A slim arm carries a toothed belt above a wet work area. The cover keeps drips off the belt and belt dust off the tubes.

- Datum: middle of the beam's underside, cabinet front; x right, y rearward, z up.
- Beam: right side at x 11, with M4 threads at y -201 and -56, z 19.
- End cap at the arm's tip, y -250 to -242: upper face at z 43, M3 threads in it at y -246, x -14.5 and 1.5.
- Belt and belt clamp reach up to z 42.
- A carriage runs along the left side and reaches in under the cover. Its outer part stands at x -31 and beyond, up to z 42.
- The arm moves sideways in a cabinet slot whose upper edge is at z 47.
- Wiped daily with disinfectant.
- 100 a year.

The carriage needs the left side open, so the cover is an angle with one fold: a wall down the right side and a roof over the belt. It is 304 sheet, 1 mm thick, which stands daily wiping without paint.

The wall is 44 mm high and lies flat on the beam. The roof's underside then rests on the end cap at z 43 and clears the belt clamp by 1 mm, while its top stays 3 mm under the slot's edge. The roof is 32 mm wide, from x 12 to -20, and leaves 11 mm to the carriage's outer part.

The length is 250 mm, from the arm's tip to the cabinet front. Two 4.5 mm holes in the wall and two 3.4 mm holes in the roof take the screws. The blank is laser-cut with its holes and folded once, and brushing breaks its edges.

The part in CadQuery (millimetres):

```python
"""Arm cover."""

import cadquery as cq

CLEAR = {3: 3.4, 4: 4.5, 5: 5.5, 6: 6.6}
ARM_TIP = -250
ARM_H = 44
COVER_T = 1
COVER_TOP_W = 32
END_CAP_T, END_CAP_SCREWS_X = 8, (-14.5, 1.5)
COVER_SCREWS_Y, COVER_SCREW_Z = (-201, -56), 19
BEAM_W = 22

side = BEAM_W / 2 + COVER_T
cover = (
    cq.Workplane("XZ")
    .moveTo(side, 0)
    .lineTo(side, ARM_H - 2 * COVER_T)
    .tangentArcPoint((-2 * COVER_T, 2 * COVER_T))
    .lineTo(side - COVER_TOP_W, ARM_H)
    .lineTo(side - COVER_TOP_W, ARM_H - COVER_T)
    .lineTo(side - 2 * COVER_T, ARM_H - COVER_T)
    .tangentArcPoint((COVER_T, -COVER_T))
    .lineTo(side - COVER_T, 0)
    .close()
    .extrude(-ARM_TIP)
)
cover = (
    cover.copyWorkplane(cq.Workplane("YZ", origin=(side, 0, 0)))
    .pushPoints([(y, COVER_SCREW_Z) for y in COVER_SCREWS_Y])
    .hole(CLEAR[4], COVER_T)
)
cover = (
    cover.copyWorkplane(cq.Workplane("XY", origin=(0, 0, ARM_H)))
    .pushPoints([(x, ARM_TIP + END_CAP_T / 2) for x in END_CAP_SCREWS_X])
    .hole(CLEAR[3], COVER_T)
)

result = cover
```
